- Holds an upright round arm beside a tool rail on a robot, and lets a fitter set the arm's distance, height and direction with a 4 mm hexagon key.
- Datum: the arm's axis. The arm is 13.96 mm in diameter and 81.5 mm long under a 14 mm square head. It must slide at least 60 mm and turn freely when loose.
- The rail is 18 mm wide with a flat top, and runs square to the setting direction. Two M5 screws, 10 mm apart along the rail, pull down into its groove. Their line must be able to stand 20 to 60 mm from the datum.
- A 12 × 20 mm steel plate lies under the screw heads, 20 mm along the rail.
- Holding torque on the arm: 3 N m. Worst bending at the rail screws: 2.7 N m.
- Moulding shop air, some oil mist. Keep it light, since the robot carries it.
- 1,500 a year.

The arm has to slide and turn, then lock without being marked, so I pinch it in a 14 H8 bore. The boss is 12 mm high, which leaves 69.5 mm of travel. A 1.2 mm slit beside the bore frees a jaw, and an M5 screw 11 mm from the axis passes that jaw and is tapped into the boss. The jaw is 3 mm thick next to the bore, so the screw gets only 0.9 N m; the grip at that torque is to be tested.

Two slots let the tongue slide under the rail screws. It is 20 mm wide and 6 mm thick, with 9.4 mm of metal between and beside the slots: 2,700 / (9.4 × 6² / 6) = 48 MPa, well inside 6061-T6. The boss hangs 6 mm below the tongue, starting 10 mm from the axis, where it just meets the rail's edge at the nearest setting.

It is milled from flat bar in three set-ups. The slit comes last, so the bore is cut round.

The part in FreeCAD (millimetres):

```python
"""Bracket."""

import math

import FreeCAD as App
import Part
from FreeCAD import Vector

M5, M5_PITCH, M5_DRILL, M5_CLEAR = 5, 0.8, 4.2, 5.5
BRACKET_SCREW_L = 14
BORE = 14  # H8, for the 14 mm shanks and bodies of end-of-arm tooling
SLIT = 1.2
EDGE = 0.3
FINE_EDGE = 0.2
TONGUE_TIP, TONGUE_W, TONGUE_T = -68, 20, 6
BOSS_START, BOSS_END, BOSS_SIDE, BOSS_H = -10, 10, -15.5, 12
BLEND_R = -BOSS_SIDE - TONGUE_W / 2
CORNER_R = 0.5
SLOT_W, SLOT_PITCH, SLOT_START, SLOT_END = 5.3, 10, -61, -19
SLOT_YS = (SLOT_PITCH / 2, -SLOT_PITCH / 2)
BRACKET_SLIT_X, BRACKET_SCREW_Y = 4.8, -11
BRACKET_THREAD_DEPTH = BRACKET_SCREW_L + 3.5 * M5_PITCH
BRACKET_DRILL_DEPTH = BRACKET_THREAD_DEPTH + 1.5 * M5_PITCH

side = TONGUE_W / 2
down = Vector(0, 0, -BOSS_H)

outline = Part.makePolygon([
    Vector(BOSS_START - BLEND_R, -side, 0),
    Vector(TONGUE_TIP, -side, 0),
    Vector(TONGUE_TIP, side, 0),
    Vector(BOSS_END, side, 0),
    Vector(BOSS_END, BOSS_SIDE, 0),
    Vector(BOSS_START, BOSS_SIDE, 0),
])
blend_mid = BLEND_R * (1 - math.sqrt(0.5))
blend = Part.Arc(
    Vector(BOSS_START, BOSS_SIDE, 0),
    Vector(BOSS_START - blend_mid, -side - blend_mid, 0),
    Vector(BOSS_START - BLEND_R, -side, 0),
).toShape()
bracket = Part.Face(Part.Wire(outline.Edges + [blend])).extrude(down)

ends = [
    e for e in bracket.Edges
    if abs(e.CenterOfMass.z + BOSS_H / 2) < 0.001
    and min(abs(e.CenterOfMass.x - x) for x in (TONGUE_TIP, BOSS_END)) < 0.001
]
bracket = bracket.makeFillet(CORNER_R, ends)

for y in SLOT_YS:
    r = SLOT_W / 2
    a, b = Vector(SLOT_START, y - r, 0), Vector(SLOT_END, y - r, 0)
    c, d = Vector(SLOT_END, y + r, 0), Vector(SLOT_START, y + r, 0)
    slot = Part.Wire([
        Part.LineSegment(a, b).toShape(),
        Part.Arc(b, Vector(SLOT_END + r, y, 0), c).toShape(),
        Part.LineSegment(c, d).toShape(),
        Part.Arc(d, Vector(SLOT_START - r, y, 0), a).toShape(),
    ])
    bracket = bracket.cut(Part.Face(slot).extrude(down))

top = [e for e in bracket.Edges if e.CenterOfMass.z > -0.001]
bracket = bracket.makeChamfer(EDGE, top)

# The underside steps up to the tongue, which lies on the profile
bracket = bracket.cut(Part.makeBox(
    -TONGUE_TIP, 2 * TONGUE_W, BOSS_H,
    Vector(BOSS_START + TONGUE_TIP, -TONGUE_W, -TONGUE_T - BOSS_H),
))

# The bore with its chamfered rims, its seam within the slit
bore = Part.Face(Part.makePolygon([
    Vector(0, 0, -BOSS_H),
    Vector(BORE / 2 + EDGE, 0, -BOSS_H),
    Vector(BORE / 2, 0, -BOSS_H + EDGE),
    Vector(BORE / 2, 0, -EDGE),
    Vector(BORE / 2 + EDGE, 0, 0),
    Vector(0, 0, 0),
    Vector(0, 0, -BOSS_H),
]))
bore.rotate(Vector(0, 0, 0), Vector(0, 0, 1), -math.degrees(math.acos(BRACKET_SLIT_X / (BORE / 2))))
bracket = bracket.cut(bore.revolve(Vector(0, 0, 0), Vector(0, 0, 1), 360))

# The pinch screw passes the jaw and is tapped into the boss
head = Vector(BOSS_END, BRACKET_SCREW_Y, -BOSS_H / 2)
inward = Vector(-1, 0, 0)
sink_r = M5_CLEAR / 2 + FINE_EDGE
for tool in (
    Part.makeCylinder(M5_CLEAR / 2, BOSS_END - BRACKET_SLIT_X, head, inward),
    Part.makeCone(sink_r, 0, sink_r, head, inward),
    Part.makeCylinder(M5 / 2, BRACKET_THREAD_DEPTH, head, inward),
    Part.makeCylinder(M5_DRILL / 2, BRACKET_DRILL_DEPTH, head, inward),
):
    bracket = bracket.cut(tool)

bracket = bracket.cut(Part.makeBox(
    SLIT, TONGUE_W, 3 * BOSS_H,
    Vector(BRACKET_SLIT_X - SLIT / 2, -TONGUE_W, -1.5 * BOSS_H),
))

result = bracket.removeSplitter()
Part.show(result)
```
